The launcher of a hail tester needs a backbone: a vertical member that carries the gun in front and rides on two carriages behind.

Heights are from its lower end.

- Back: carriages at 108 and 1118 mm, each with four M8 screws, 20 mm to either side of the centre and 52 mm above and below.
- Front: plates held by M8 screws 20 mm to either side, at heights between 242 and 1010 mm. A speed gate among them must also slide down to the lower end.
- Three of the plates are each set for height by one 6 mm pin on the centre line, at 318, 740 and 965 mm.
- One side: a cable bracket with M8 screws at 1470 mm.
- Both ends: a cover with four M8 screws on a 40 mm square.
- Load: 2.3 kN upward at each shot, 123 mm in front of the centre.
- 30 a year; damp.

Nearly every screw lies 20 mm from the centre, on three different faces, and one group has to slide. An 80 x 80 mm slotted profile has slots on just those lines on all four sides, so nuts serve for carriages, plates and bracket with no drilling. A welded steel tube would need some thirty threads and a wall thick enough to hold them, which makes it heavier to move.

The length is 1524 mm, which leaves 54 mm above the cable bracket's screws.

Slots hold by friction and give no height. Three 6 mm holes through the wall on the front's centre line, at 318, 740 and 965 mm, take pins on which the plates hang, so heights repeat from machine to machine.

At each end the four cores are tapped M8, 24 mm deep, for the covers. The 6063-T6 profile is sawn, drilled and tapped in a jig, and anodised.

The model, in build123d:

```python
"""Upright, lying along x about its middle: its lower end is at -x, its front at -y. UPRIGHT_Z, HOLDER_Z and PLATE_PINS are heights above the floor."""

from collections import namedtuple
from functools import cache
from build123d import *

CELL, SLOT_W, SLOT_LIP, SLOT_DEPTH, CORE_D = 40, 8.2, 4.3, 12.2, 6.8  # 40-series profile, slot 8
SLOTS = (-CELL / 2, CELL / 2)
PIN_D = 6
PROFILE_WALL = 2.5
PITCH = {3: 0.5, 4: 0.7, 5: 0.8, 6: 1, 8: 1.25, 10: 1.5, 12: 1}  # M12 is the fine thread of a sensor
UPRIGHT_Z, UPRIGHT_L = 1020, 1524
HOLDER_Z = 1338
PLATE_PINS = {"Holder plate": HOLDER_Z, "Valve plate": 1760, "Reservoir plate": 1985}  # each hangs on a pin in the upright
UP = (0, 0, 1)
RIGHT = (1, 0, 0)
FRONT = (0, -1, 0)
BACK = (0, 1, 0)
BOTH = (-1, 1)
CUT = Mode.SUBTRACT
HoleRow = namedtuple("HoleRow", "spot way d depth seat sink thread pilot_depth")
hole_table = []


def aim(spot, way=UP, x=None):
    """A place whose z points along way."""
    return Location(Plane(spot, x or (BACK if abs(Vector(way).X) > 0.9 else RIGHT), way))


def outline(points, plane=Plane.XY):
    """A polygon; a third number rounds that corner."""
    with BuildSketch(plane) as shape:
        Polygon(*[p[:2] for p in points], align=None)
        for p in points:
            if len(p) == 3:
                fillet(shape.vertices().sort_by_distance((*p[:2], 0))[0], p[2])
    return shape.sketch


def mirrored(points):
    """The right half of an outline, and its left half."""
    return [*points, *[(-p[0], *p[1:]) for p in reversed(points)]]


def turned(points, mode=Mode.ADD):
    """A half section (radius, z), revolved."""
    revolve(outline(points, Plane.XZ), Axis.Z, mode=mode)


def tap_drill(m):
    return round(m - PITCH[m] + 0.01, 1)


def holes(spots, way, d, depth, seat=None, sink=None, thread=False, blind=False):
    """Holes into a face that looks along way, with a counterbore (d, depth) or a 90 degree countersink. Under a blind thread or reamed hole its drill runs on."""
    if seat:
        section = [(seat[0] / 2, 0), (seat[0] / 2, -seat[1]), (d / 2, -seat[1])]
    else:
        section = [(sink / 2, 0), (d / 2, (d - sink) / 2)] if sink else [(d / 2, 0)]
    pilot, pilot_depth = (tap_drill(d), depth + 3 * PITCH[d]) if thread else (round(d - 0.2, 1), depth + 1)
    end = [(pilot / 2, -depth), (pilot / 2, -pilot_depth), (0, -pilot_depth - 0.3 * pilot)] if blind else [(0, -depth)]
    with BuildPart() as drill:
        turned([(0, 0), *section, (d / 2, -depth), *end])
    with Locations(*[aim(s, way) for s in spots]):
        add(drill.part, mode=CUT)
    hole_table.extend(HoleRow(Vector(s), Vector(way), d, depth, seat, sink, thread, pilot_depth * blind) for s in spots)


def tapped(spots, way, m, depth, **more):
    holes(spots, way, m, depth, thread=True, **more)


@cache
def slotted_section(wide, high):
    """A 40-series profile of so many cells."""
    xs, ys = ([CELL * (k - (n - 1) / 2) for k in range(n)] for n in (wide, high))
    w, h = wide * CELL / 2, high * CELL / 2
    slot = mirrored([(4.8, -SLOT_DEPTH), (10, -7), (10, -SLOT_LIP), (SLOT_W / 2, -SLOT_LIP), (SLOT_W / 2, 1)])
    void = mirrored([(7.5, -17.5), (7.5, -12), (13, -6.5), (13, 6.5), (7.5, 12), (7.5, 17.5)])
    with BuildSketch(Plane.YZ) as section:
        RectangleRounded(2 * w, 2 * h, 3)
        with Locations(*[Location((x, s * h), 90 - 90 * s) for x in xs for s in BOTH], *[Location((s * w, y), -90 * s) for y in ys for s in BOTH]):
            Polygon(*slot, align=None, mode=CUT)
        with GridLocations(CELL, CELL, wide, high):
            Circle(CORE_D / 2, mode=CUT)
        with GridLocations(2 * w - 10, 2 * h - 10, 2, 2):
            Rectangle(5, 5, mode=CUT)
        if wide > 1:
            with Locations(*[Location((x - CELL / 2, y), 0) for x in xs[1:] for y in ys], *[Location((x, y - CELL / 2), 90) for x in xs for y in ys[1:]]):
                Polygon(*void, align=None, mode=CUT)
        if high > 1:
            Rectangle(26, 26, mode=CUT)
    return section.sketch


def slotted(length, wide, high):
    extrude(slotted_section(wide, high).moved(Pos(-length / 2, 0, 0)), length, dir=RIGHT)


def tapped_cores(length, ends):
    for s in ends:
        tapped([(s * length / 2, y, z) for y in SLOTS for z in SLOTS], (s, 0, 0), 8, 24)


def pin_holes(spots):
    holes([(x, -CELL, 0) for x in spots], FRONT, PIN_D, PROFILE_WALL)


with BuildPart() as p:
    slotted(UPRIGHT_L, 2, 2)
    tapped_cores(UPRIGHT_L, BOTH)
    pin_holes([z - UPRIGHT_Z - UPRIGHT_L / 2 for z in PLATE_PINS.values()])

result = p.part
```
